We need the rear side wall of a child-built toy car. It holds the driven axle and carries the roof.

Datum is the rear axle's centre; y rearward, z up, floor at z -17.
- Deck: 2 mm thick, middle at z 5.5. You bear on its edge for y ±26.5. Beyond that it runs on outward, and you can lap it by 5.3 mm. 2 mm screws enter its edge at y ±21.
- Axle: Ø2, brought up from below after you are fixed. A Ø4.2 bush, pushed in from outside, then has to trap it.
- Roof: 2 mm thick, its underside rising 9° to the rear from its front edge at y -7.9, z 42.3. At 23 mm along the slope it has a hole for a 2 mm screw, with a slot of 3.1 × 2.1 mm centred 3.8 mm either side.
- Motor pinion: Ø7.4, centred 15.55 mm above the axle. Children should see it turn.

Loads: 0.26 N of weight and up to 0.5 N of drive at the wheel. One shape for both sides, 40,000 a year.

The roof's slots take a 2 mm sheet, so the wall is 2 mm plywood, laser-cut, and turned over for the other side.

Forks 2.1 mm high at both ends lap the deck by 5.3 mm and carry the load. The two screws at y ±21 clear the 34 mm wheel, so they can be reached with the wheel on.

A 2.3 mm gate runs from the lower edge up to a 4 mm hole. The axle enters through it, and the bush, 0.2 mm tight, closes the way out.

The top edge follows the roof's 9° for 42 mm. Two tabs, 3 mm wide and 1.8 mm high, stand in the roof's slots and take side loads. Between them a slit 1.5 mm wide and 4.5 mm deep takes the screw, because a 2 mm screw would leave no wood around a hole in this edge.

At the pinion the triangular window spans roughly z 13 to 24, so it can be seen over the wheel from a little above.

CAD program (CadQuery, mm):

```python
"""Cabin side, flat on z = 0. Here x runs rearward from the front axle and y up from the floor, so the brief's datum, the rear axle's centre, is at (62.5, 17)."""

from math import cos, radians, sin
import cadquery as cq

PLY = 2  # every plate is 2 mm basswood plywood
SLOT = PLY + 0.1  # each slot takes one sheet; PLY is set to the thickness measured on the batch
END_PLAY = 0.1  # along a tab or a bay
CORNER = 0.5  # corners that hands meet
LEAD_IN = 0.3
WHEELBASE = 62.5
AXLE_Z = 17
DECK_TOP = 23.5
DECK_MID = DECK_TOP - PLY / 2
SIDE_BOTTOM = 13
SIDE_CORNER = 3
SIDE_LAP = 5.3  # each end of a side plate forks over the chassis
SCREW_CLEAR = 2.2
SLIT_W, SLIT_DEPTH = 1.5, 4.5
TAB_W, TAB_H = 3, 1.8
TAB_OFFSET = 3.8  # a tab on each side of the screw
REAR_BAY = 26.5
DECK_REAR = WHEELBASE + REAR_BAY + SIDE_LAP
CABIN_SCREW_Y = (WHEELBASE - 21, WHEELBASE + 21)
BUSH_HOLE, AXLE_GATE = 4, 2.3  # the axle comes up through the gate, and its bush then locks it in the hole
CABIN_FRONT = WHEELBASE - REAR_BAY - SIDE_LAP
CABIN_KNEE = 28
CABIN_WINDOW = [(43.7, 29.7, 1), (81.3, 29.7, 1), (81.3, 51.7, 1)]
WING_Y, WING_Z = 54.6, 59.3  # front edge of its underside
WING_SLOPE = 9
WING_SEAT = (1, 43)  # the cabin side's top edge, along the slope
WING_SCREW = 23


def rounded(corners, radius=CORNER):
    """A polygon with round corners: (u, v) takes the common radius, (u, v, r) its own."""
    plate = cq.Workplane("XY").polyline([c[:2] for c in corners]).close().extrude(PLY)
    for u, v, *own in corners:
        if r := own[0] if own else radius:
            plate = plate.edges(cq.selectors.NearestToPointSelector((u, v, PLY / 2))).fillet(r)
    return plate


def tabs(plane, offset=TAB_OFFSET):
    """Two tabs that stand on an edge along x."""
    return (
        cq.Workplane(plane)
        .rarray(2 * offset, 1, 2, 1)
        .rect(TAB_W, 2 * TAB_H)
        .extrude(PLY)
        .edges("|Z")
        .fillet(LEAD_IN)
    )


def slit(plane):
    """The slit across an edge along x; a screw cuts its thread into both cheeks."""
    return cq.Workplane(plane).rect(SLIT_W, 2 * SLIT_DEPTH).extrude(PLY)


def side_cuts(axle_y, bay, screw_y):
    """What both side plates have: a fork at each end, the screw holes, and the bush's hole with its gate."""
    forks = (
        cq.Workplane("XY", origin=(axle_y, DECK_MID, 0))
        .rarray(2 * (bay + SIDE_LAP - END_PLAY), 1, 2, 1)
        .rect(2 * SIDE_LAP, SLOT)
        .extrude(PLY)
        .rarray(2 * (bay + SIDE_LAP), 1, 2, 1)
        .polygon(4, SLOT + 2 * LEAD_IN)
        .extrude(PLY)
    )
    screws = (
        cq.Workplane("XY")
        .pushPoints([(y, DECK_MID) for y in screw_y])
        .circle(SCREW_CLEAR / 2)
        .extrude(PLY)
    )
    bush = cq.Workplane("XY").center(axle_y, AXLE_Z).circle(BUSH_HOLE / 2).extrude(PLY)
    gate = (
        cq.Workplane("XY", origin=(axle_y, SIDE_BOTTOM, 0))
        .rect(AXLE_GATE, 2 * (AXLE_Z - SIDE_BOTTOM))
        .extrude(PLY)
        .pushPoints([(0, 0)])
        .polygon(4, AXLE_GATE + 2 * LEAD_IN)
        .extrude(PLY)
    )
    return forks.union(screws).union(bush).union(gate)


def on_slope(along):
    """(y, z) of a point on the wing's underside."""
    return WING_Y + along * cos(radians(WING_SLOPE)), WING_Z + along * sin(radians(WING_SLOPE))


wing_seat = cq.Plane(
    origin=(*on_slope(WING_SCREW), 0),
    xDir=(cos(radians(WING_SLOPE)), sin(radians(WING_SLOPE)), 0),
    normal=(0, 0, 1),
)

result = (
    rounded([(CABIN_FRONT, SIDE_BOTTOM, SIDE_CORNER), (DECK_REAR, SIDE_BOTTOM, SIDE_CORNER), (DECK_REAR, CABIN_KNEE, 0),
             on_slope(WING_SEAT[1]), on_slope(WING_SEAT[0]), (CABIN_FRONT, CABIN_KNEE)])
    .union(tabs(wing_seat))
    .cut(slit(wing_seat))
    .cut(rounded(CABIN_WINDOW))
    .cut(side_cuts(WHEELBASE, REAR_BAY, CABIN_SCREW_Y))
)
```
